- A hatch in the top of a drone's right wing, over the sockets of its autopilot. It also carries the video antenna.
- Datum: x from the centreline (right negative), y from the trailing edge (forward negative).
- Opening: x -170 to -100, y -287 to -207, corner radius 6 mm, in a curved skin about 37 mm above the wing's middle plane at the antenna.
- Frame underneath: a ledge 0.87 mm below the outer surface, and four M2 threads at x -164.5 and -105.5, y -281.5 and -212.5. Round each thread is a 7.4 mm recess, 4.3 mm below the surface.
- Antenna: flexible whip on a base 7 mm across and 3 mm high, with a 5 mm long M4 stud and a 2 mm nut, at x -146, y -216.
- The aircraft lands on this side at about 4 m/s, so nothing hard may stand out.
- Painted with the wing; light rain; 200 a year.

The hatch has to continue a doubly curved surface and hold five sunken fittings, which suits a PA12 print and no forming tool.

The panel is a 0.8 mm piece of the wing's own surface, so on its ledge it lies flush. It is 0.4 mm smaller than the opening all round, which leaves room for paint.

Landing on this side decides the rest. Each screw sits in a 4.8 mm well, 2.8 mm deep, so a 1.6 mm high head ends 1.2 mm below the surface. The antenna's base, 3 mm high, stands in a 7.4 mm well 3.5 mm deep. Only the whip is outside, and it bends flat.

The wells have 1 mm walls and 1.5 mm floors. At the screws these drop into the frame's recesses and rest on their bottoms, so tightening doesn't pull the thin panel down. The antenna's stud passes its floor and the nut with 1.5 mm to spare.

The printed panel alone doesn't keep rain out: water would pass the 0.4 mm joint, where the panel lies 0.07 mm above the ledge, and the holes in the wells, and the autopilot is underneath. So the antenna's base is bedded in neutral-cure silicone after painting, and each time the hatch is shut, the joint and the screws' wells are covered with clear polyester tape 19 mm wide, centred on the joint. The tape reaches 1.8 mm past the screws' wells. It is cut out round the antenna's well, where 4.9 mm of it still lies on the panel. It is renewed whenever the hatch has been opened or a landing has torn it.

The part in build123d (millimetres):

```python
"""Top cover."""

import functools
import math
from bisect import bisect
from build123d import *

TIP, NOSE = 403, -374
ROOT_CHORD, SWEEP = 362, 17
SKIN = 0.8
LAND = 0.08
EDGE, TOP_RAMP, BELLY_RAMP = 0.6, 0.09, 0.15  # trailing edge: half thickness and slopes
CROWN = 0.094  # upper surface over chord
LIP, LIP_RADIUS = 33, 6  # length and radius of the leading edge's underside
NOSE_BLEND = 280
TIP_ROWS = [(0, 0), (345, 0), (370, 1), (381, 4), (389.5, 10), (394, 20), (397, 38), (400, 66), (403, 94), (404, 103), (406, 118), (412, 140)]  # x, chord lost
TIP_THINNING = [(0, 1), (365, 1), (385, 0.97), (397, 0.85), (403, 0.82), (413, 0.9)]  # x, share of the crown
BELLY_ROWS = [(0, 10), (300, 10), (370, 7.5), (403, 4.5), (413, 4)]  # x, depth
PROFILE = [(0, 0), (0.025, 0.35), (0.05, 0.49), (0.1, 0.68), (0.2, 0.9), (0.3, 0.98), (0.4, 0.95), (0.5, 0.82), (0.6, 0.62), (0.7, 0.39), (0.78, 0.23),
           (0.82, 0.18)]  # share of chord, of crown
HUMP_SPAN = [(0, 10), (80, 10), (140, 8), (250, 0), (413, 0)]  # extra depth over battery and camera
HUMP_CHORD = [(0, 0), (0.03, 0), (0.15, 1), (0.3, 1), (0.75, 0), (1, 0)]
NOSE_ROWS = [(-396, 0), (-386, 20), (NOSE, 25), (-355, 26), (-345, 26)]  # y, radius
CHIN_ROWS = [(-330, 24), (-310, 20), (-285, 15), (-250, -4), (-215, -20), (0, -55)]
SPINE_ROWS = [(-330, 30), (-310, 35), (-285, 36), (-250, 26), (-215, -20), (0, -55)]
NOSE_FLARE = [(-400, 1), (-376, 1), (-364, 0.9), (-350, 0.66), (-320, 0.4), (-290, 0.29), (-200, 0.25), (0, 0.25)]  # y, height over width
STATIONS = [0, 6, 12, 17, 21, 24, 27, 30, 34, 39, 45, 52, 60, 70, 82, 96, 112, 130, 150, 172, 196, 222, 248, 273, 296, 316, 333, 347, 359, 369, 377,
            383, 388, 392, 395, 397.5, 399.5, 401, 402.2, 403.2, 404.3, 405.6, 407.5, 410, 413]
SEAM = 0.4  # gap round hatches and covers
WALL = 1.5
CAMERA_AT = (136, -259, -7)
FAIRING_Y, FAIRING_R, FAIRING_LENGTH = -231, 37, 66
TOP_BAY, TOP_SCREW_INSET, TOP_SCREW_SINK = ((-170, -100), (-287, -207)), 5.5, 2.8  # the hatch over the autopilot's sockets
ANTENNA_AT = (-146, -216)
ANTENNA_SINK = 3.5


def curve(rows):
    """A smooth curve through the rows that never overshoots them."""
    xs, ys = zip(*rows)
    rates = [(d - c) / (b - a) for a, b, c, d in zip(xs, xs[1:], ys, ys[1:])]
    slopes = [rates[0], *(2 * p * q / (p + q) if p * q > 0 else 0 for p, q in zip(rates, rates[1:])), rates[-1]]

    def value(x):
        if not xs[0] < x < xs[-1]:
            k = 0 if x <= xs[0] else -1
            return ys[k] + slopes[k] * (x - xs[k])
        k = bisect(xs, x) - 1
        h = xs[k + 1] - xs[k]
        t = (x - xs[k]) / h
        return (1 + 2 * t) * (1 - t) ** 2 * ys[k] + t * (1 - t) ** 2 * h * slopes[k] + t * t * (3 - 2 * t) * ys[k + 1] + t * t * (t - 1) * h * slopes[k + 1]

    return value


def blend(a, b, reach):
    """The larger of two values, with a fillet where they cross."""
    return max(a, b) + max(reach - abs(a - b), 0) ** 3 / (6 * reach * reach)


tip_loss, tip_thinning, belly_depth, hump_span, hump_chord, nose_flare = map(curve, (TIP_ROWS, TIP_THINNING, BELLY_ROWS, HUMP_SPAN, HUMP_CHORD, NOSE_FLARE))
profile = curve([(math.sqrt(u), v) for u, v in PROFILE + [(u, (1 - u) * TOP_RAMP / CROWN) for u in (0.85, 0.9, 0.95, 1)]])
nose_square = {side: curve([(y, r * abs(r)) for y, r in NOSE_ROWS + rows]) for side, rows in ((1, SPINE_ROWS), (-1, CHIN_ROWS))}


def chord(x):
    return ROOT_CHORD - math.hypot(x, 8 * max(1 - abs(x) / 40, 0) ** 2) * math.tan(math.radians(SWEEP)) - tip_loss(abs(x))


def height_squared(x, y, side):
    """Aerofoil and nose blended into one surface; negative ahead of the leading edge."""
    c = chord(x)
    s = y + c
    if s <= 0:
        foil = 2 * LIP_RADIUS * s
    elif side > 0:
        thinning = 1 - (1 - tip_thinning(abs(x))) * min(max((-y - 40) / 60, 0), 1)
        foil = (thinning * CROWN * c * profile(math.sqrt(s / c)) + hump_span(abs(x)) * hump_chord(s / c) + EDGE * min(s / c / 0.8, 1)) ** 2
    else:
        foil = blend(-belly_depth(abs(x)), BELLY_RAMP * y - EDGE, 4) ** 2 * (1 - max(1 - s / LIP, 0) ** 4)
    return blend(foil, nose_square[side](y) - (x * nose_flare(y)) ** 2, NOSE_BLEND)


def height(x, y, side):
    """From the chord plane to the upper (1) or lower (-1) surface."""
    if y > -5:
        return EDGE - y * (TOP_RAMP if side > 0 else BELLY_RAMP)
    return math.sqrt(max(height_squared(x, y, side), 0))


@functools.cache
def leading_edge(x):
    ahead, behind = -400, -60
    while behind - ahead > 1e-9:
        y = (ahead + behind) / 2
        ahead, behind = (ahead, y) if height_squared(x, y, -1) > 0 else (y, behind)
    return behind


def surface_point(x, t, side, depth, end):
    """The point at t (0 to 1) from the leading edge to y = end, so deep under the surface."""
    def outside(x, t):
        y = leading_edge(x) + (end - leading_edge(x)) * t * t * (3 - t) / 2
        return Vector(x, y, side * height(x, y, side) if t > 0 else 0)

    if not depth:
        return outside(x, t)
    across = outside(x + 0.02, t) - outside(x - 0.02, t)
    along = outside(x, t + 0.002) - outside(x, t - 0.002) if t else Vector(0, 0, side)
    return outside(x, t) - across.cross(along).normalized() * depth * side


def foil_edge(x, side, depth, end, count=36):
    points = [surface_point(x, k / count, side, depth, end) for k in range(count + 1)]
    if abs(x) == STATIONS[-1]:
        points = [Vector(x, p.Y, p.Z) for p in points]
    return Edge.make_spline(points, parameters=[k / count for k in range(count + 1)])


def lines(*points):
    return [Edge.make_line(a, b) for a, b in zip(points, points[1:])]


SPAN = [-x for x in STATIONS[:0:-1]] + STATIONS


@functools.cache
def outer_half(side):
    sections = [Wire([e := foil_edge(x, side, 0, 0), *lines(e @ 1, Vector(x, 0, 0), e @ 0)]) for x in SPAN]
    return Solid.make_loft(sections) & Solid.make_box(2 * TIP, 400, 60, Plane((-TIP, NOSE, LAND if side > 0 else -60 - LAND)))


@functools.cache
def inner_half(side):
    """The inside of a skin, run on past its trim lines: the shape of its forming tool."""
    sections = []
    for x in SPAN:
        edge = foil_edge(x, side, SKIN, 25)
        nose, tail = edge @ 0, edge @ 1
        sections.append(Wire([edge, *lines(tail, Vector(tail.X, tail.Y, -6 * side), Vector(nose.X, nose.Y - 0.3, -6 * side), nose)]))
    return Solid.make_loft(sections)


def fairing_dome(depth):
    """The blister behind the camera, with a flared foot."""
    r = FAIRING_R - depth
    with BuildPart() as dome:
        with BuildSketch(Plane.XZ):
            with BuildLine():
                side = CenterArc((0, 0), r, -88, 75)
                foot = TangentArc(side @ 1, (r + 1.4 + 0.6 * depth, -2.5 + 1.5 * depth), tangent=side % 1)
                Polyline(foot @ 1, (0, (foot @ 1).Y), (0, (side @ 0).Y), side @ 0)
            make_face()
        revolve(axis=Axis.Z)
        scale(by=(1, (FAIRING_LENGTH - depth) / r, 1))
    return Pos(CAMERA_AT[0], FAIRING_Y, CAMERA_AT[2]) * dome.part


@functools.cache
def shell(side):
    """A skin as it leaves its tool."""
    skin = outer_half(side) - inner_half(side)
    return skin if side > 0 else skin + fairing_dome(0) - fairing_dome(SKIN)


CUT, KEEP = Mode.SUBTRACT, Mode.INTERSECT


def rounds(places, d, span, axis="z", mode=Mode.ADD):
    """Cylinders along an axis, at places given in the two other coordinates."""
    mid, turn = sum(span) / 2, {"x": (0, 90, 0), "y": (90, 0, 0), "z": (0, 0, 0)}[axis]
    with Locations(*[{"x": (mid, a, b), "y": (a, mid, b), "z": (a, b, mid)}[axis] for a, b in places]):
        Cylinder(d / 2, abs(span[1] - span[0]), rotation=turn, mode=mode)


def holes(places, d, span, axis="z"):
    rounds(places, d, span, axis, CUT)


def slab(sketch, zs, mode=Mode.ADD):
    extrude(Pos(0, 0, zs[0]) * sketch, amount=zs[1] - zs[0], dir=(0, 0, 1), mode=mode)


def outline(corners, radius=0, grow=0):
    """A polygon with rounded corners, grown or shrunk all round."""
    with BuildSketch() as sketch:
        Polygon(*corners, align=None)
        if grow:
            offset(amount=grow, kind=Kind.INTERSECTION)
        if radius:
            fillet(sketch.vertices(), max(radius + grow, 0.5))
    return sketch.sketch


def corners(xs, ys):
    return [(xs[0], ys[0]), (xs[1], ys[0]), (xs[1], ys[1]), (xs[0], ys[1])]


def top_bay(grow=0):
    return outline(corners(*TOP_BAY), 6, grow)


def upper_cover(bay):
    with BuildPart() as cover:
        slab(bay(-SEAM), (5, 45))
        add(shell(1), mode=KEEP)
    return cover.part


TOP_SCREWS = [(x, y, height(x, y, 1) - TOP_SCREW_SINK) for x, y in corners(*[(a + TOP_SCREW_INSET, b - TOP_SCREW_INSET) for a, b in TOP_BAY])]  # under their heads
ANTENNA_SEAT = (*ANTENNA_AT, height(*ANTENNA_AT, 1) - ANTENNA_SINK)

# tape covers the joint and the screws' wells; the antenna's base is bedded in silicone
wells = [(place, 4.8, 2.4) for place in TOP_SCREWS] + [(ANTENNA_SEAT, 7.4, 4.3)]
with BuildPart() as cover:
    for (x, y, z), well, _ in wells:
        rounds([(x, y)], well + 2, (z - WALL, 45))
    add(outer_half(1), mode=KEEP)
    add(upper_cover(top_bay))
    for (x, y, z), well, bore in wells:
        holes([(x, y)], well, (z, 45))
        holes([(x, y)], bore, (z - WALL, z))

result = cover.part
```
